Two halves enclose a peristaltic pump's rotor, and users want to see the tube. One design should serve front and rear. The datum is the rotor axis at the joint; "out" is away from the joint.

- Bearing 28 x 7 mm, from 24 to 31 mm out. The rotor sweeps 36 mm radius, to 21.5 mm out. Its 15 mm shaft ends 32.25 mm out, and behind, a 12 mm stub goes on through the face to the drive.
- A removable block, 104 mm wide, reaches 22.7 mm out and stands on 2 mm cushions 48.5 mm to each side, 2.5 mm up.
- A lock plate, 25 mm wide and 4 mm thick, sits 52 mm up, 26 to 30 mm out, and is pulled up with 105 N. The block's 10 mm cam shaft comes down into it from above and ends 29.5 mm out.
- Tube clamps, 33 x 2.8 mm, slide down 57.7 mm to each side and hold at two heights 3 mm apart. The 14.4 mm tube runs out through them.
- M4 screws pass at ±35, 26.5 mm down. At ±27, 34.5 mm down, M5 screws join the halves and 10 mm dowels enter from the drive by 4.65 mm.
- Liquid from a split tube must run out. Ethanol wiping. 4,000 a year.

The tube must stay visible and the shape holds many seats, so I mould it in clear polycarbonate with 3 mm walls. A peg round one M4 hole and a socket round the other let two identical halves locate each other.

Moulding alone won't hold a bearing seat, so that is bored to 27.92 mm, a 0.08 mm press fit. The middle of the face is sunk, with a hub round the bearing in place of a thick lump.

The lock plate lies in a pocket whose rim takes the 105 N; its root is rounded to 1.2 mm against cracking. A hot punch pushes two lugs over the plate.

The counterbores are just over 10 mm wide and 6 mm deep, so they take screw and washer in front and the dowel behind. Grooves with two notches guide the clamps, tapered entries lead in the block, and two 10 mm wide slots drain the floor.

The model, in CadQuery:

```python
"""Head housing. A hot punch pushes two lugs from the pocket's walls down over the lock plate."""

import cadquery as cq
from math import atan2, degrees, dist, radians, sqrt, tan

SIDES = (-1, 1)
WALL = 3
DRAFT = 0.6
HEAD_HALF, HEAD_LOW, HEAD_R, HEAD_DEEP, HEAD_IN, LEDGE = 56, 45, 67, 33, 23, 17
GUIDE_X = 62
GROOVE_X = 57.7
GROOVE_W = 3.4
FORK_HALF = 16.5
NOTCH_X = FORK_HALF - 1.25
NOTCH_Y = 11
NOTCH_R = 1.9
NOTCH_PITCH = 3
NOTCHES = 2
FORK_LOW = -FORK_HALF - 1
FORK_FOOT = 0.3
THUMB_SCREWS = [(s * 35, -26.5) for s in SIDES]
HEAD_SCREWS, SCREW_SINK = [(s * 27, -34.5) for s in SIDES], 6
DOWEL_D = 10
DRAINS = (-12, 12)
DRAIN = (10, 3)
SEAT_X, SEAT_Y, SEAT_Z, RIB_LOW, PADS, PAD = 48.5, 2.5, 10, -20, [(s * 47.5, 22) for s in SIDES], (12, 4.6)
CUSHION = (5, 12)
CUSHION_T = 2
CUSHION_SQUEEZE = 0.5
CUSHION_Y = SEAT_Y - CUSHION_T + CUSHION_SQUEEZE
BLOCK_HALF = 52
CAM_Y = 52
CAM_D = 10
LOCK_TOP = 10.5
LOCK_T = 4
POCKET_R = 1.2
MAIN_BEARING = (15, 19.2, 28, 7)
END_FLOAT = 0.1
SEAT_R = MAIN_BEARING[2] / 2 - 0.04
BEARING_Z = 24


def drafted(outline, amount, angle=DRAFT):
    """An extrusion that narrows as it leaves its outline, and whose faces stay planes and cones."""
    end = outline.offset2D(-abs(amount) * tan(radians(angle)), "intersection")[0]
    end = end.moved(cq.Location(cq.Vector(0, 0, amount)))
    return cq.Workplane(obj=cq.Solid.makeLoft([outline, end], True))


def round_top(body, radius):
    return body.faces(">Z").edges().fillet(radius)


def cones(points, z, low_r, high_r, height):
    """Upright cones that stand on these points at the height z."""
    solids = [cq.Solid.makeCone(low_r, high_r, height, cq.Vector(x, y, z)) for x, y in points]
    return cq.Workplane(obj=cq.Compound.makeCompound(solids))


def in_front_of(origin, normal):
    """The space that a plane's normal points into."""
    return cq.Workplane(cq.Plane(origin, None, normal)).box(400, 400, 400, centered=(True, True, False))


def head(inset, height):
    corners = [(2 - HEAD_HALF, -HEAD_LOW), (HEAD_HALF - 2, -HEAD_LOW), (HEAD_HALF, 30), (27, 70), (-27, 70), (-HEAD_HALF, 30)]
    outline = cq.Sketch().polygon(corners + corners[:1]).vertices("<Y").fillet(23).reset().wires().val()
    if inset:
        outline = outline.offset2D(-inset, "intersection")[0]
    radius = HEAD_R - inset
    return drafted(outline, height).intersect(cones([(0, 0)], 0, radius, radius - height * tan(radians(DRAFT)), height))


def dish_outline(grow):
    """The sunk middle of a housing's face, which passes the lock pocket and the screws."""
    low = -11 - grow
    # centres of the corners' 5 mm fillets
    outer_x = sqrt((44 - 5) ** 2 - 6**2)
    inner_x = sqrt((31.5 + 5) ** 2 - 16**2)
    top_y = ((44 - 5) ** 2 - (15.5 + 5) ** 2 + CAM_Y**2) / (2 * CAM_Y)
    top_x = sqrt((44 - 5) ** 2 - top_y**2)
    # points where the arcs meet
    rim, notch, belly = (44 + grow) / 39, (15.5 - grow) / 20.5, (31.5 + grow) / 36.5
    right = [
        (outer_x * rim, -6 * rim),
        (top_x * rim, top_y * rim),
        (top_x * notch, CAM_Y + (top_y - CAM_Y) * notch),
    ]
    left = [(-x, y) for x, y in right[::-1]]
    outline = cq.Workplane().moveTo(inner_x, low).lineTo(outer_x, low)
    for point in right + left + [(-outer_x, low)]:
        outline = outline.tangentArcPoint(point, relative=False)
    outline = outline.lineTo(-inner_x, low)
    for point in [(-inner_x * belly, -16 * belly), (inner_x * belly, -16 * belly), (inner_x, low)]:
        outline = outline.tangentArcPoint(point, relative=False)
    return outline.close().val()


def dish(grow, z):
    """The dish's body, which narrows as it goes down from z."""
    depth = HEAD_DEEP - HEAD_IN - WALL
    low = dish_outline(grow - depth * tan(radians(20))).moved(cq.Location(cq.Vector(0, 0, -depth)))
    return cq.Workplane(obj=cq.Solid.makeLoft([dish_outline(grow), low], True)).translate((0, 0, z))


def lock_outline(grow):
    corners = [(0, -21), (13.5, LOCK_TOP), (-13.5, LOCK_TOP)]
    outline = cq.Sketch().polygon(corners + corners[:1]).vertices("<Y").fillet(8.3).reset().vertices(">Y").fillet(2)
    return outline.reset().wires().val().offset2D(grow)[0]


def both_sides(*half):
    """The outline through these points and their mirror images about y."""
    return cq.Wire.makePolygon([*half, *[(-x, y) for x, y in half[::-1]]], close=True)


def u_shape(half, low):
    """A U that stands open at the top."""
    return cq.Sketch().push([(0, low + 40)]).rect(2 * half, 80).reset().vertices().fillet(half - 0.01).reset()


def side_view(x):
    return cq.Plane((x, 0, 0), (0, 0, -1), (1, 0, 0))


def housing_skin():
    skin = head(0, HEAD_DEEP).faces(">Z").edges().fillet(2.5)
    skin = skin.cut(dish(0, HEAD_DEEP))
    hub = round_top(cones([(0, 0)], HEAD_IN + WALL, 19, 17, HEAD_DEEP - HEAD_IN - WALL), 2)
    guide = (
        cq.Workplane(side_view(HEAD_HALF - WALL))
        .placeSketch(u_shape(FORK_HALF + WALL, FORK_LOW - WALL))
        .extrude(GUIDE_X - HEAD_HALF + WALL)
        .intersect(in_front_of((0, 0, 0), (0, 0, 1)))
        .intersect(in_front_of((0, LEDGE, 0), (0, -1, -tan(radians(1)))))
        .intersect(in_front_of((GUIDE_X, 0, 0), (-1, 0, -tan(radians(1)))))
    )
    return skin.union(hub).union(guide.mirror("YZ", union=True))


def housing_blank():
    """One moulding serves in front and behind: the peg of each enters the socket of the other."""
    floor, rib = HEAD_DEEP - WALL, HEAD_DEEP - WALL - HEAD_IN
    housing = housing_skin().cut(head(WALL, floor).cut(dish(2, floor)))

    # the opening for the block
    opening = (
        cq.Workplane("YZ", origin=(-GUIDE_X, 0, 0))
        .polyline([(LEDGE, 0), (80, 0), (80, HEAD_IN), (LEDGE - HEAD_IN * tan(radians(1)), HEAD_IN)])
        .close()
        .extrude(2 * GUIDE_X)
    )
    housing = housing.cut(opening)
    # lead-in for the block's legs
    housing = housing.cut(drafted(both_sides((BLOCK_HALF, LEDGE - 4.5), (BLOCK_HALF + 3, LEDGE + 1)), HEAD_IN))

    # the ledges under the block's legs, and their ribs
    x = SEAT_X - CUSHION[0] / 2
    seat = cq.Wire.makePolygon(
        [
            (x, CUSHION_Y),
            (x, RIB_LOW),
            (x + 2, RIB_LOW),
            (x + 2, CUSHION_Y - 2.2),
            (x + 7.5, CUSHION_Y - 2.2),
            (x + 7.5, CUSHION_Y),
        ],
        close=True,
    )
    ledge = (
        drafted(seat, floor + 0.2, -DRAFT)
        .intersect(in_front_of((0, 0, SEAT_Z), (0, 0, 1)))
        .intersect(in_front_of((0, CUSHION_Y - 4, SEAT_Z), (0, 0.8, 1)))
    )
    housing = housing.union(ledge.mirror("YZ", union=True))

    # walls of the lock pocket, and pads that guide the block's faces
    housing = housing.union(drafted(lock_outline(2), rib + 0.2, -1).translate((0, CAM_Y, HEAD_IN)))
    pad = drafted(cq.Workplane().slot2D(PAD[0], PAD[1], 90).val(), rib + 0.2, -1)
    pad = pad.cut(drafted(cq.Workplane().slot2D(PAD[0] - 2.6, PAD[1] - 2.6, 90).val(), rib + 0.2, 1))
    for x, y in PADS:
        housing = housing.union(pad.translate((x, y, HEAD_IN)))

    # its rim carries the lock's pull
    pocket = cq.Workplane(obj=cq.Solid.extrudeLinear(lock_outline(-0.04), [], cq.Vector(0, 0, 3)))
    housing = housing.cut(round_top(pocket, POCKET_R).translate((0, CAM_Y, floor - 3)))
    housing = housing.cut(drafted(lock_outline(0.1), 3 - rib, -1).translate((0, CAM_Y, floor - 3)))
    # the cam's way in
    mouth = both_sides((CAM_D / 2 + 0.3, CAM_Y + LOCK_TOP - 3), (CAM_D / 2 + 1.3, HEAD_R + 1))
    housing = housing.cut(round_top(drafted(mouth, -rib, -DRAFT), POCKET_R).translate((0, 0, floor)))

    # a split tube drains here
    for x in DRAINS:
        housing = housing.cut(cq.Workplane().center(x, -HEAD_LOW).rect(DRAIN[0], 3 * WALL).extrude(DRAIN[1], taper=5))

    housing = housing.union(cones(THUMB_SCREWS, 0, 4.6, 4.9, floor))
    housing = housing.union(cones(HEAD_SCREWS, 0, 4.8, 5.1, floor))
    sink = SCREW_SINK - 0.3
    housing = housing.union(cones(HEAD_SCREWS, floor + 0.2 - sink, 7.6, 7.7, sink))

    # webs between the posts
    for a, b in zip(THUMB_SCREWS, HEAD_SCREWS):
        web = cq.Workplane().slot2D(dist(a, b) + 3, 3, degrees(atan2(a[1] - b[1], a[0] - b[0]))).val()
        housing = housing.union(drafted(web, floor, -DRAFT).translate(((a[0] + b[0]) / 2, (a[1] + b[1]) / 2, 0)))

    # for the screws in front, and the drive's dowels behind
    housing = housing.cut(cones(HEAD_SCREWS, HEAD_DEEP - SCREW_SINK, DOWEL_D / 2 + 0.06, DOWEL_D / 2 + 0.12, SCREW_SINK))
    # M5 inserts go in from outside, so that the screws clamp both halves
    housing = housing.cut(cones(HEAD_SCREWS, HEAD_DEEP - SCREW_SINK - 9, 2.92, 3.05, SCREW_SINK + 9))
    housing = housing.cut(cq.Workplane().circle(8.5).extrude(HEAD_DEEP))
    housing = housing.cut(cones(HEAD_SCREWS, 0, 2.9, 2.7, HEAD_DEEP - SCREW_SINK - 9))
    housing = housing.cut(cq.Workplane().circle(SEAT_R).extrude(BEARING_Z + MAIN_BEARING[3] + END_FLOAT))
    housing = housing.cut(cones([(0, 0)], HEAD_IN, SEAT_R + 0.6, SEAT_R, 1))  # lead-in
    housing = housing.cut(cq.Workplane().circle(12).extrude(BEARING_Z + MAIN_BEARING[3] + 0.4))

    # the forks' grooves; the upper notch is for the thinner tubes
    fork = (
        u_shape(FORK_HALF + 0.2, FORK_LOW - FORK_FOOT)
        .push([(-NOTCH_X, NOTCH_Y + k * NOTCH_PITCH) for k in range(NOTCHES)])
        .circle(NOTCH_R)
        .reset()
        .clean()
    )
    groove = cq.Workplane(side_view(GROOVE_X - GROOVE_W)).placeSketch(fork).extrude(2 * GROOVE_W)
    for s in SIDES:
        groove = groove.intersect(in_front_of((GROOVE_X + s * GROOVE_W / 2, 0, 0), (-s, 0, -tan(radians(DRAFT)))))
    groove = groove.union(cq.Workplane(side_view(GROOVE_X)).placeSketch(u_shape(FORK_HALF - 3, 1 - FORK_HALF)).extrude(8))
    groove = groove.union(cq.Workplane(side_view(GROOVE_X)).placeSketch(u_shape(9, -11)).extrude(-8))
    housing = housing.cut(groove.mirror("YZ", union=True))

    housing = housing.union(cq.Workplane().center(*THUMB_SCREWS[0]).circle(3.5).extrude(-1.5))  # peg
    housing = housing.cut(cq.Workplane().center(*THUMB_SCREWS[1]).circle(3.6).extrude(1.8))  # socket
    return housing.cut(cones(THUMB_SCREWS, -1.5, 2.55, 2.2, HEAD_DEEP + 1.5))


housing = housing_blank()
for s in SIDES:
    place = (s * 10.3, CAM_Y + 3, HEAD_DEEP - WALL - LOCK_T - 0.8)
    lug = cq.Workplane().box(1.6, 3, 0.8, centered=(True, True, False))
    slit = cq.Workplane(origin=(0, 0, -4)).box(0.7, 3, 4, centered=(True, True, False))
    housing = housing.union(lug.rotate((0, 0, 0), (0, 0, 1), -23 * s).translate(place))
    housing = housing.cut(slit.rotate((0, 0, 0), (0, 0, 1), -23 * s).translate(place))

result = housing
```
